Two lifting actuators in a scrubbing machine each hang from a 4 mm steel tab by a removable pin, which makes 600 pins a year. The actuator's fork is 20 mm wide over its cheeks, with a 4.6 mm slot for the tab in the middle; fork and tab have 10.05 mm holes. The actuator pulls or pushes with up to 750 N and rocks by less than a degree as the load rises. Assembly has access from both sides, and service must be able to take the pin out again. The air is damp.

The pin works in double shear: 375 N on each of two 78 mm² sections is 5 MPa. Bending between tab and cheeks is about 375 x 6.2 = 2.3 N m, or 24 MPa. Strength is no issue, so the 10 mm holes decide the size, and damp decides the material: stainless 303, turned from bar.

The body is 9.97 mm, which leaves 0.08 mm in the holes for the slow rocking. A head 16 mm across and 3 thick stops it on one side. On the other, a groove 8 mm in diameter and 1.05 wide takes a standard E-clip, which comes off with a screwdriver.

The groove starts 20.1 mm from the head, just over the fork's 20 mm, so the clip turns freely without letting the pin wander. Beyond it 2.45 mm of pin backs the clip, 1.95 mm of that at full diameter, and its chamfered end helps the pin into the holes.

The model, in FreeCAD:

```python
"""Fork pin."""

import FreeCAD as App
import Part
from FreeCAD import Vector

PIN_D = 10
PIN_GRIPS = {"Fork pin": 20}


def stepped(z, *lands, edge=0.5):
    """A profile of lands (diameter, length), with its ends chamfered."""
    points = []
    for d, length in lands:
        points += [(d, z), (d, z + length)]
        z += length
    (d0, z0), (d1, z1) = points[0], points[-1]
    return [(d0 - 2 * edge, z0), (d0, z0 + edge), *points[1:-1], (d1, z1 - edge), (d1 - 2 * edge, z1)]


def pin_profile(grip):
    return stepped(-grip - 3.6, (PIN_D - 0.03, 2.45), (8, 1.05), (PIN_D - 0.03, grip + 0.1), (16, 3))  # groove for a DIN 6799 clip


def lathe_body(outside):
    profile = outside + [(0, outside[-1][1]), (0, outside[0][1])]
    points = [Vector(d / 2, 0, z) for d, z in profile]
    face = Part.Face(Part.makePolygon(points + points[:1]))
    return face.revolve(Vector(0, 0, 0), Vector(0, 0, 1), 360)


result = lathe_body(pin_profile(PIN_GRIPS["Fork pin"]))
Part.show(result)
```
